As a prosthetic thumb closes, its drive nut also pulls the tip over. This is the link between the two. Datum, mm: the pin at the nut; z towards the tip, y backward, thumb open.

The lower pin is ø2.5, turns in the nut and must be fast in the link; the nut's slot is 2.2 wide. The upper pin is ø2.97, fixed in the tip, at y -2.5, z 59.5; the link turns on it in a slot 2.5 wide.

The way between is narrow. From z 2.4 up, a motor seat lies 1.2 behind the lower pin's line. On the palm side a tube wall stands 2.9 off, up to z 29 with the thumb open and z 40 with it bent. On the way the upper pin swings out to y -5.2, so the link tilts towards this wall.

40 N on the thumb's pad pulls the link with 125 N. It works in grease behind a rubber sleeve. 100 hands a year, one link in each.

All the movement is in one plane, so a flat link will do. It is laser cut from 2 mm brass sheet, which fits the 2.2 mm slot with 0.1 mm on each side. Brass also runs well on the steel upper pin.

Past the motor the bar is only about 1.9 mm wide, from 1.0 mm on the palm side of the pin line to 0.9 mm behind it. That leaves 0.3 mm to the motor seat. The palm side has no more to spare: as the thumb bends, the link tilts by up to 2.6° and comes 1.6 mm nearer to the tube wall at the wall's upper end. The wall is round and stands only 2.8 mm off at the link's edges, so 2.8 - 1.0 - 1.6 = 0.2 mm is left. Nearer the tip it leans palmward to reach the upper pin. The weakest place is where the lean begins: the pull runs 1.6 mm off the bar's middle there, and 125 N × 1.6 mm / 1.2 mm³ + 125 N / 3.8 mm² gives about 200 MPa, so the sheet must be hard-rolled.

The lower eye has a 1.9 mm radius, reamed to 2.48 mm to grip its pin. The pull puts 125 N / 2.64 mm² = 47 MPa on it. The press fit puts on far more: 0.02 mm / 2.48 mm is a stretch of 0.8%, and hard brass yields at about 0.4%. So the eye yields a little as the pin goes in, but such brass stretches several per cent before it tears, and the eye keeps its grip. The upper eye, 2.5 mm in radius, is reamed to 3.0 mm to turn freely.

The part in FreeCAD (millimetres):

```python
"""Tip link."""

import math
import FreeCAD as App
import Part
from FreeCAD import Vector

PIVOT_D = 3
PIN_D = 2.5
TIGHT = -0.02
PIN_SEAT_D = PIN_D + TIGHT
THUMB_L = 57
HINGE_Y = 5.5
TIP_LEVER_R = 12
TIP_LEVER_ANGLE = 51
TIP_LINK_T = 2
WISH_R = 13.2
WISH_ANGLE = -99
WISH_L = 8
WISH_Y = 9.4
TIP_LINK_Y = -1.3
X = Vector(1, 0, 0)
sin, cos = (lambda a: math.sin(math.radians(a))), (lambda a: math.cos(math.radians(a)))


def polar(r, angle):
    """(y, z) at an angle from a digit's axis toward the palm."""
    return -r * sin(angle), r * cos(angle)


def trunnion_z(flex):
    y, z = polar(WISH_R, WISH_ANGLE - flex)
    return z + math.sqrt(WISH_L**2 - (y - WISH_Y) ** 2)


TIP_LEVER = polar(TIP_LEVER_R, TIP_LEVER_ANGLE)
TIP_LINK_EYE = (HINGE_Y + TIP_LEVER[0] - TIP_LINK_Y, THUMB_L + TIP_LEVER[1] - trunnion_z(0))


def outline(x, lobes):
    """A face bounded, anticlockwise, by tangents from lobe to lobe: (u, v) is a corner, (u, v, r) a circle, hollow if r < 0."""
    lobes, runs, edges = [(*c, 0)[:3] for c in lobes], [], []
    for (u, v, r), (p, q, s) in zip(lobes, lobes[1:] + lobes[:1]):
        t = math.atan2(q - v, p - u) - math.asin((s - r) / math.hypot(p - u, q - v))
        start = Vector(x, u + r * math.sin(t), v - r * math.cos(t))
        end = Vector(x, p + s * math.sin(t), q - s * math.cos(t))
        runs.append((start, end, t))
    for (u, v, r), before, after in zip(lobes, runs[-1:] + runs, runs):
        if r:
            t = before[2] + math.copysign((math.copysign(1, r) * (after[2] - before[2])) % math.tau, r) / 2
            middle = Vector(x, u + r * math.sin(t), v - r * math.cos(t))
            edges.append(Part.Arc(before[1], middle, after[0]).toShape())
        edges.append(Part.LineSegment(after[0], after[1]).toShape())
    return Part.Face(Part.Wire(edges))


def cross_hole(yz, d, width=40):
    return Part.makeCylinder(d / 2, width, Vector(-width / 2, *yz), X)


y, z = TIP_LINK_EYE
part = outline(-TIP_LINK_T / 2, [(0, 0, 1.9), (1.35, 2.1, -0.5), (0.9, z - 17), (y, z, 2.5), (y - 2.6, z - 5.2, -1.5), (-2.8, z - 15), (-4, z - 21, -3), (-3, 2.6, -2)]).extrude(X * TIP_LINK_T)
part = part.cut(cross_hole((0, 0), PIN_SEAT_D))
part = part.cut(cross_hole(TIP_LINK_EYE, PIVOT_D))

result = part
Part.show(result)
```
